- Holds and seals one end of the pivot shaft in a pneumatic robot wrist.
- Datum: the wrist body's middle, along the pivot. The body has a 50 mm bore, and its end face is 88 mm out, with four M5 threads on a 60 mm circle.
- Shaft: 20 mm across, turning through 90 degrees, with a shoulder at 64 mm. A 6004 bearing (20 x 42 x 12) sits against that shoulder.
- A turning cheek begins at 95 mm; nothing may touch it.
- The bore is under 6 bar. Air enters through its wall at 70 mm and must flow on toward the middle.
- Bearing load: up to 3.7 kN radially, from the racks that turn the shaft and the stops that end its swing.
- 120 a year.

Bearing, shaft seal and body seal must be concentric, so I turn spigot, seat and both O-ring grooves in one chucking.

The bearing goes in from the inner end, against a shoulder, with a light interference. Outside it, the 20.3 mm bore holds an O-ring on the shaft. A second O-ring seals the spigot in the body.

The air inlet at 70 mm lies right over the bearing. There I turn the neck down to 47.5 mm, which leaves a 1.25 mm ring for the air and a 2.75 mm wall round the bearing. Only the outer 8 mm of the spigot fits the bore.

A 76 mm flange, 6 mm thick, ends at 94 mm, 1 mm short of the cheek, so its four M5 screws are countersunk. Pressure pushes outward with 0.6 x π/4 x (50² - 20²) = 1 kN, or 250 N a screw.

6061-T6 is strong enough for these loads and turns easily.

The part in FreeCAD (millimetres):

```python
"""Bearing carrier. Its neck is thinner than the body's bore, so that air passes toward the body's middle.

z = 0 is its inner end, 64 mm from the body's middle, and z runs outward.
"""

import math
import FreeCAD as App
import Part
from FreeCAD import Vector

CLEAR = {3: 3.4, 4: 4.5, 5: 5.5, 6: 6.6, 8: 9, 10: 11, 12: 13.5}  # ISO 273, medium
LEAD_IN = 0.5
SLIP = 0.02
SNUG = 0.012
BEARING_6004 = (20, 42, 12, 27)
WRIST_HALF = 88
WRIST_BORE = 50
CARRIER_FROM, CARRIER_NECK, CARRIER_LAND, CARRIER_FLANGE, CARRIER_FLANGE_T, CARRIER_PCD = 64, 47.5, 8, 76, 6, 60
CARRIER_L = WRIST_HALF + CARRIER_FLANGE_T - CARRIER_FROM
CARRIER_RELIEF, CARRIER_BORE = 34, 20.3
OUTER_GROOVE, INNER_GROOVE = (46.7, 18.5, 2.65), (24.3, 20, 3)  # diameter, start and width, for O-rings 46 x 2 and 20 x 2.5


def bolt_circle(diameter, z, count=4):
    angles = [2 * math.pi * (k + 0.5) / count for k in range(count)]
    return [Vector(diameter / 2 * math.cos(a), diameter / 2 * math.sin(a), z) for a in angles]


def turned(profile):
    """Revolves a profile of (diameter, z) about z."""
    points = [Vector(d / 2, 0, z) for d, z in profile]
    face = Part.Face(Part.makePolygon(points + points[:1]))
    return face.revolve(Vector(0, 0, 0), Vector(0, 0, 1), 360)


def drill(shape, places, diameter, depth):
    return shape.cut([Part.makeCylinder(diameter / 2, depth, p - Vector(0, 0, depth)) for p in places])


def countersink(shape, places, size, depth):
    """For ISO 10642 heads."""
    shape = drill(shape, places, CLEAR[size], depth)
    height = 0.62 * size
    return shape.cut([Part.makeCone(size / 2, 1.12 * size, height, p - Vector(0, 0, height)) for p in places])


_, seat, deep, _ = BEARING_6004
spigot, flange = WRIST_BORE - 2 * SLIP, CARRIER_L - CARRIER_FLANGE_T
(outer, outer_z, outer_w), (inner, inner_z, inner_w) = OUTER_GROOVE, INNER_GROOVE
part = turned([(seat + 2 * LEAD_IN, 0), (CARRIER_NECK, 0), (CARRIER_NECK, flange - CARRIER_LAND - 1.2), (spigot, flange - CARRIER_LAND), (spigot, outer_z),
               (outer, outer_z), (outer, outer_z + outer_w), (spigot, outer_z + outer_w), (spigot, flange), (CARRIER_FLANGE, flange),
               (CARRIER_FLANGE, CARRIER_L), (CARRIER_BORE, CARRIER_L), (CARRIER_BORE, inner_z + inner_w), (inner, inner_z + inner_w), (inner, inner_z),
               (CARRIER_BORE, inner_z), (CARRIER_BORE, deep + 2.5), (CARRIER_BORE + 2, deep + 1.5), (CARRIER_RELIEF, deep + 1.5), (CARRIER_RELIEF, deep), (seat - SNUG, deep), (seat - SNUG, LEAD_IN)])
part = countersink(part, bolt_circle(CARRIER_PCD, CARRIER_L), 5, CARRIER_FLANGE_T)

result = part
Part.show(result)
```
